Needed: something for a 23 kg battery to stand on in a cleaning robot, so that it neither rattles nor wears through the paint of the steel floor.

The battery's base is 330 x 185 with corners of R 8. It slides in sideways along its length, between two rails 12 high, whose inner faces are 186.6 apart. The rails take the braking forces.

The hatch it passes is 254 high above the floor. Battery and strap together measure 246, and the person sliding it needs some play over the strap.

Some damp and detergent get in. One per machine, 300 a year.

Height is what's scarce: 254 less 246 leaves 8 mm for the mat and the play. I take 3 mm rubber, which leaves 5 over the strap.

EPDM stands damp and detergent. It is cut from sheet on a steel-rule die, whose price hardly counts even at 300 a year.

The mat measures 326 x 181, 2 mm inside the battery's edge all round. It stays 2.8 clear of each rail, so it lies flat even if it's stuck down a little askew. The battery does meet the mat's end as it slides in, a step of 3 mm, so its leading end has to be tipped up over it; the 8 mm under the hatch's top leave room for that. The corners follow the battery's R 8.

Five slots of 14 x 120 run across it. The rest still spreads the 226 N over about 51,000 mm², which is 4.4 kPa, so the rubber hardly sinks.

CAD program (build123d, mm):

```python
"""Battery mat."""

from math import acos, radians, sin, tan
from build123d import *

BATTERY = (330, 185, 240)
MAT_T = 3
CUT = Mode.SUBTRACT
FAR = 1200
SIDES = (1, -1)


def path(points, close=True):
    """Lines through (u, v) or (u, v, corner radius)."""
    spots = [Vector(p[0], p[1]) for p in points]
    corners = []
    for k, (p, spot) in enumerate(zip(points, spots)):
        if len(p) < 3:
            corners.append((spot, None, spot))
            continue
        a, b = (spots[k - 1] - spot).normalized(), (spots[(k + 1) % len(spots)] - spot).normalized()
        half = acos(a.dot(b)) / 2
        corners.append((spot + a * (p[2] / tan(half)), spot + (a + b).normalized() * (p[2] / sin(half) - p[2]), spot + b * (p[2] / tan(half))))
    edges = []
    for k, (start, middle, end) in enumerate(corners):
        if middle is not None:
            edges.append(Edge.make_three_point_arc(start, middle, end))
        following = corners[(k + 1) % len(corners)][0]
        if (close or k + 1 < len(corners)) and (following - end).length > 1e-6:
            edges.append(Edge.make_line(end, following))
    return Wire(edges)


def outline(points):
    face = Face(path(points))
    return face if face.normal_at().Z > 0 else -face


def oblong(w, h, r, u=0, v=0):
    return outline([(u + a * w / 2, v + b * h / 2, r) for a, b in ((1, -1), (1, 1), (-1, 1), (-1, -1))])


def oval(size, grow=0, u=0, v=0):
    return oblong(size[0] + 2 * grow, size[1] + 2 * grow, min(size) / 2 + grow, u, v)


def along(x):
    """Sketch plane in y and z."""
    return Plane((x, 0, 0), x_dir=(0, 1, 0), z_dir=(1, 0, 0))


def prism(face, plane, depth):
    return Solid.extrude(plane * face, plane.z_dir * depth)


def block(xs, ys, zs):
    return Solid.make_box(abs(xs[1] - xs[0]), abs(ys[1] - ys[0]), abs(zs[1] - zs[0]), Plane((min(xs), min(ys), min(zs))))


def allowance(t, angle):
    """The flat length of a bend whose inner radius is one thickness."""
    return radians(abs(angle)) * 1.38 * t


def folded(flat, t, bends):
    """A flat pattern on z = 0, bent at (x, angle) along y; what lies at x = 0 stays put."""
    blank = prism(flat, Plane.XY, t)
    strip = lambda a, b: (blank & block((a, b), (-FAR, FAR), (-1, t + 1))).solids()
    parts, base = [], []
    for way in SIDES:
        edge, wing = way * FAR, []
        for x, angle in sorted((b for b in bends if b[0] * way > 0), key=lambda b: -abs(b[0])):
            half = way * allowance(t, angle) / 2
            axis = Axis((x - half, 0, 2 * t if angle > 0 else -t), (0, -way * angle, 0))
            spans = [s.bounding_box() for s in strip(x - 0.001, x + 0.001)]
            wing = [(Pos(-2 * half) * s).rotate(axis, abs(angle)) for s in (*wing, *strip(x + half, edge))]
            wing += [Solid.revolve(along(x - half) * outline([(b.min.Y, 0), (b.max.Y, 0), (b.max.Y, t), (b.min.Y, t)]), abs(angle), axis) for b in spans]
            edge = x - half
        parts += wing
        base.append(edge)
    return strip(*base)[0].fuse(*parts, tol=1e-4).clean()


def sheet_part(flat, t, bends=()):
    with BuildPart(mode=Mode.PRIVATE) as part:
        if bends:
            add(folded(flat, t, bends))
        else:
            extrude(flat, amount=t, dir=(0, 0, 1))
    return part.part


def pierced(face, *holes):
    """A sketch with openings: faces, or (diameter, centres). Holes of 3, 4, 5, 6 and 8 are tapped."""
    with BuildSketch(mode=Mode.PRIVATE) as sketch:
        add(face)
        for hole in holes:
            if isinstance(hole, tuple):
                with Locations([tuple(p) for p in hole[1]]):
                    Circle(hole[0] / 2, mode=CUT)
            else:
                add(hole, mode=CUT)
    return sketch.face()


def flat_battery_mat():
    return pierced(oblong(BATTERY[0] - 4, BATTERY[1] - 4, 8), *(oval((14, 120), 0, 60 * k, 0) for k in range(-2, 3))), MAT_T


result = sheet_part(*flat_battery_mat())
```
